On a drone's power board, this conductor takes current from the battery's positive post to four motor connectors. Positions are from the board's middle, in mm. The post is at (−8, 0), with an M8 thread and a 16 mm land. The positive pins have 4 mm tips on 5 mm shoulders at (11.5, 36), (37.5, 36), (−1.5, −36) and (24.5, −36). Negative pins stand between them, 13 mm away along x. The negative conductor lies in the same plane: it stays beyond y ±43.5, apart from 9 mm wide strips that reach in to its pins, and ends at x −23.5 round its own post, with 9 mm bevels in the inner corners between. Each motor draws 45 A in hover and 150 A for 30 s, at up to 78.3 V. The assembly is sealed in silicone afterwards. One per drone, 400 a year.

Board copper of 0.07 mm would need 27 times the width of a 1.9 mm bar, so this is solid copper, cut flat by laser and tinned to take solder.

The shape is a comb. A spine 28 mm wide runs from the post between the two rows of pins, and a 9 mm finger goes out to each positive pin. All four motors together draw 180 A, or 3.4 A/mm² in the spine. At 600 A it is 11.3 A/mm², which warms bare copper by about 20 K in 30 s. A finger at 150 A carries 8.8 A/mm².

Fingers 9 mm wide on a 13 mm pitch leave 4 mm to the negative strips. Their ends stop at y ±40.5, 3 mm short of the negative conductor.

The pin holes are 4.2 mm, so the bar rests on the pins' shoulders for soldering. The post's hole is 8.4 mm.

The model, in build123d:

```python
"""Plus bar. A comb between the two rows of motor sockets."""

import math
from build123d import *

CLEAR = {3: 3.4, 4: 4.5, 5: 5.5, 6: 6.6, 8: 8.4}
BOARD_X = 357
BOARD_T = 1.6
MOTOR_PLUG_X = (5, 31)
MOTOR_PLUG_Y = 36
MOTOR_PITCH = 13
MOTOR_TIP_D = 4
SOLDER_PLAY = 0.2
BAR_T = 1.9
BAR_FINGER = 9
BAR_SPINE = 28
POST_X = (323, 349)
POST_COLLAR = 21
BOTH = (-1, 1)


def motor_sockets():
    """On the power board: each at the middle of its two pins, x toward its mouth."""
    return [Pos(x, sy * MOTOR_PLUG_Y, BOARD_T) * Rot(0, 0, sy * 90) for sy in BOTH for x in MOTOR_PLUG_X]


def motor_pins(pole):
    """The motor sockets' plus (1) or minus (-1) pins."""
    return [tuple((place * Pos(0, -pole * MOTOR_PITCH / 2)).position)[:2] for place in motor_sockets()]


POSTS = [(x - BOARD_X, 0) for x in POST_X]


def bus_bar(outline, pole, root):
    """A copper bar with a finger from y = root to each pin of its pole."""
    pins = motor_pins(pole)
    with BuildPart() as bar:
        with BuildSketch() as plan:
            Polygon(*outline, align=None)
            for x, y in pins:
                with Locations((x, math.copysign((abs(y) + root) / 2, y))):
                    Rectangle(BAR_FINGER, abs(abs(y) - root) + BAR_FINGER)
            fillet(plan.vertices(), 2)
            with Locations(*pins):
                Circle((MOTOR_TIP_D + SOLDER_PLAY) / 2, mode=Mode.SUBTRACT)
            with Locations(POSTS[pole > 0]):
                Circle(CLEAR[8] / 2, mode=Mode.SUBTRACT)
        extrude(amount=BAR_T)
    return bar.part


start, end, half = POSTS[1][0] - POST_COLLAR / 2, max(x for x, y in motor_pins(1)) + BAR_FINGER / 2, BAR_SPINE / 2

result = bus_bar([(start, -half), (end, -half), (end, half), (start, half)], 1, 0)
```
